- Joins a wing's slim outer spar to the wider socket tube at its root.
- Socket: carbon tube, 30 mm outside and 28 inside. Spar: carbon tube, 25 mm outside.
- A removable joiner, 27.9 mm across, slides into the socket from the root and stops 50 mm short of the socket's outer end. The bush must give it a firm stop.
- The spar must also stop at a set depth when it is glued in.
- Bending at the joint: up to 177 N m at the limit load.
- Sealed in the wing, though damp may reach it.
- 160 a year, four to an aircraft.

All neighbours are round and coaxial, so this is a turned part. 7075 stays strong in the 1.4 mm wall that is left between the two tubes.

The bush fills the socket's last 50 mm. Over that length the spar's moment becomes a pressure that peaks at 6 × 177,000 / (25 × 50²) = 17 MPa, mild for both tubes. Outside it measures 27.9 mm and inside 25.1, which leaves 0.05 mm of glue on each face.

Two stops set every depth without a gauge. A 30 mm collar, 2 mm thick, lands on the socket's outer end. At the inner end a 2 mm lip with a 24 mm bore stops the spar on one side and the joiner on the other. Small chamfers lead the tubes in. Anodising keeps the aluminium apart from the carbon, which would corrode it in damp.

The part in FreeCAD (millimetres):

```python
"""Spar bush. Steps the spar down from its socket. Its collar stops on the socket's end; its lip stops the spar on one side and the joiner on the other"""

import FreeCAD as App
import Part
from FreeCAD import Vector

MAIN_D = 25
SOCKET_D = 30
SPAR_WALL = 1
JOINER_END = 440
SOCKET_END = 490
LEAD_IN = 0.3
BUSH_D = SOCKET_D - 2 * SPAR_WALL - 0.1
BUSH_BORE = 24
BUSH_LIP = 2

length, r, bore, c = SOCKET_END - JOINER_END, BUSH_D / 2, MAIN_D / 2 + 0.05, LEAD_IN
points = [(BUSH_BORE / 2, 0), (r - c, 0), (r, c), (r, length), (SOCKET_D / 2, length), (SOCKET_D / 2, length + BUSH_LIP), (bore + c, length + BUSH_LIP), (bore, length + BUSH_LIP - c),
          (bore, BUSH_LIP), (BUSH_BORE / 2, BUSH_LIP)]
profile = Part.makePolygon([Vector(x, 0, z) for x, z in points + points[:1]])
bush = Part.Face(profile).revolve(Vector(0, 0, 0), Vector(0, 0, 1), 360)

result = bush
Part.show(result)
```
